Twenty-three of these carry a car's wheel load between the two rings of a tapered bearing, so 11.5 million are needed a year.

Distances are from the apex, the point on the bearing's axis where both raceways meet.

- Raceways: outer at 15.5° to the axis, inner at 12.3°. The roller must roll on both without scrubbing.
- Room along the roller: 93.2 to 104.4 mm from the apex. The inner raceway is usable from 93.7 to 103.8 mm.
- A rib on the inner ring stops the large end. Its face starts from the raceway line at 104.31 mm and rises outward at 12.8° to a plane square to the axis. It is usable from 0.55 to 1.7 mm above the raceway.
- Load: 8.65 kN across the roller at worst, and 480 N against the rib, sliding in grease.
- The rings may tilt by 1 mrad.
- Temperature: -40 to 120 °C.

Rolling without scrub means the roller's own cone must share the apex. Half of 15.5° − 12.3° gives 1.6° a side. With the large end at 104.31 mm, the roller is 5.83 mm across there and 5.21 mm at the other end, 11 mm further in. Edge radii of 0.5 mm leave a 10 mm straight side, all of it on the raceway.

The large end slides on the rib, so it is a sphere of 93.9 mm radius, nine tenths of its distance from the apex. It touches 1.1 mm above the raceway, near the middle of the rib's usable face. A recess 2.4 mm wide and 0.3 mm deep, left by the heading punch, stays inside that contact circle.

100Cr6 wire is cold-headed in one blow, since the taper frees the part from its die. It is then tumbled, hardened, ground on side and large end, and superfinished. The side is drawn straight; grinding adds a slight crown against tilt.

The part in CadQuery (millimetres):

```python
"""Roller. On its large end."""

from math import cos, radians, tan
import cadquery as cq

WIDTH, WIDTH_OVER = 15.875, 0.2  # back face to back face with the cup seated
CUP_W = 11.938
CUP_ANGLE = 15.5  # the series' contact angle (e = 0.42), on which its loose cups and cones interchange
CONE_ANGLE = 12.3
CUP_BORE = 49.5  # the raceway at the back face
ROLLER_L = 11
TAPER = (CUP_ANGLE - CONE_ANGLE) / 2
CUP_Z = WIDTH + WIDTH_OVER / 2 - CUP_W  # the seated cup's front face above the cone's back face, in the middle of the width's band
APEX = CUP_Z + CUP_W + CUP_BORE / 2 / tan(radians(CUP_ANGLE))
MIDDLE = (APEX - CUP_Z - CUP_W / 2) / cos(radians(CUP_ANGLE))  # from the apex to the middle of the cup's raceway, and of the rollers
LARGE_END = MIDDLE + ROLLER_L / 2
ROLLER_D = 2 * LARGE_END * tan(radians(TAPER))  # at the large end
ROLLER_EDGE = 0.5
END_SPHERE = 0.9 * LARGE_END  # radius of the end that slides on the thrust rib
RECESS_D, RECESS_DEPTH = 2.4, 0.3  # in the large end


def roller_radius(z):
    """At z from the large end."""
    return (LARGE_END - z) * tan(radians(TAPER))


# The side is ground with its crown, and drawn straight
floor, large, small = (RECESS_D / 2 - RECESS_DEPTH, RECESS_DEPTH), (ROLLER_D / 2, 0), (roller_radius(ROLLER_L), ROLLER_L)
roller = (
    cq.Workplane("XZ")
    .polyline([(0, RECESS_DEPTH), floor, (RECESS_D / 2, 0), large, small, (0, ROLLER_L)])
    .close()
    .revolve(360, (0, 0, 0), (0, 1, 0))
    .intersect(cq.Workplane("XY").sphere(END_SPHERE).translate((0, 0, END_SPHERE)))
)

# All the round edges but the recess's rim
roller = (
    roller.edges("%CIRCLE")
    .filter(lambda e: e.radius() < ROLLER_D and abs(e.radius() - RECESS_D / 2) > 0.1)
    .fillet(ROLLER_EDGE)
)

result = roller
```
